A vertical spindle that carries a laboratory tray's swinging arm needs a housing for its two 6802 ball bearings (15 × 24 × 5 mm). The housing goes up through a 30.2 mm hole in a 2 mm sheet deck and is held by three M3 × 6 screws from above, on a 37 mm circle; measured from the deck's underside, the upper bearing's top face must lie 16 mm above and the lower bearing's bottom face 6 mm below. On the same circle, at 155° from one of the screws, a spacer with a 5 mm long M3 stud hangs from the housing to hold wires. A hand on the arm can tip the spindle with 2.1 N·m; the room is dry and at 5 to 40 °C, and 3,000 housings are needed a year.

Tipping decides the form: the bearings belong at the two ends of the 22 mm length. Their centres are then 17 mm apart, and 2.1 N·m becomes 124 N on each.

The part is round and both seats must be in line, so it is turned from 6061 bar, with both seats cut in one chucking and the far one back-bored. The seats are 23.99 mm, a light press on the outer rings. Between them a land of 21.6 mm leaves a 1.2 mm shoulder for each outer ring and stays clear of the inner rings.

The barrel is 30 mm, which leaves 3 mm of wall around the seats and 0.1 mm all round in the deck's hole. The flange, 44 mm across and 6 mm thick, bears on the deck from below. It has four M3 threads right through: three for the screws, which reach 4 mm into it, and one for the wire spacer.

The model, in build123d:

```python
"""Bearing housing. z = 0 is its lower face; the deck's underside is at z = 6."""

import math
from build123d import *

BEARING_OUT = 24
BEARING_W = 5
SEAT_D = BEARING_OUT - 0.01
HOUSING_D = 30
HOUSING_H = 22
FLANGE_D = 44
FLANGE_H = 6
FLANGE_PCD = 37
LAND_D = 21.6
PILLAR_ANGLE = 155
PILLAR_X, PILLAR_Y = (FLANGE_PCD / 2 * f(math.radians(PILLAR_ANGLE)) for f in (math.cos, math.sin))
UP = (Align.CENTER, Align.CENTER, Align.MIN)


def revolved(*points):
    """A round body about z from its (radius, height) outline."""
    with BuildPart() as p:
        with BuildSketch(Plane.XZ):
            Polygon(*points, align=None)
        revolve(axis=Axis.Z)
    return p.part


seat, land, far = SEAT_D / 2, LAND_D / 2, HOUSING_H - BEARING_W
with BuildPart() as p:
    add(revolved((seat, 0), (FLANGE_D / 2, 0), (FLANGE_D / 2, FLANGE_H), (HOUSING_D / 2, FLANGE_H), (HOUSING_D / 2, HOUSING_H),
                 (seat, HOUSING_H), (seat, far), (land, far), (land, BEARING_W), (seat, BEARING_W)))
    chamfer(p.edges().filter_by(GeomType.CIRCLE).group_by(Axis.Z)[-1], 0.3)
    with Locations(*PolarLocations(FLANGE_PCD / 2, 3).locations, (PILLAR_X, PILLAR_Y)):
        Cylinder(1.5, FLANGE_H, align=UP, mode=Mode.SUBTRACT)

result = p.part
```
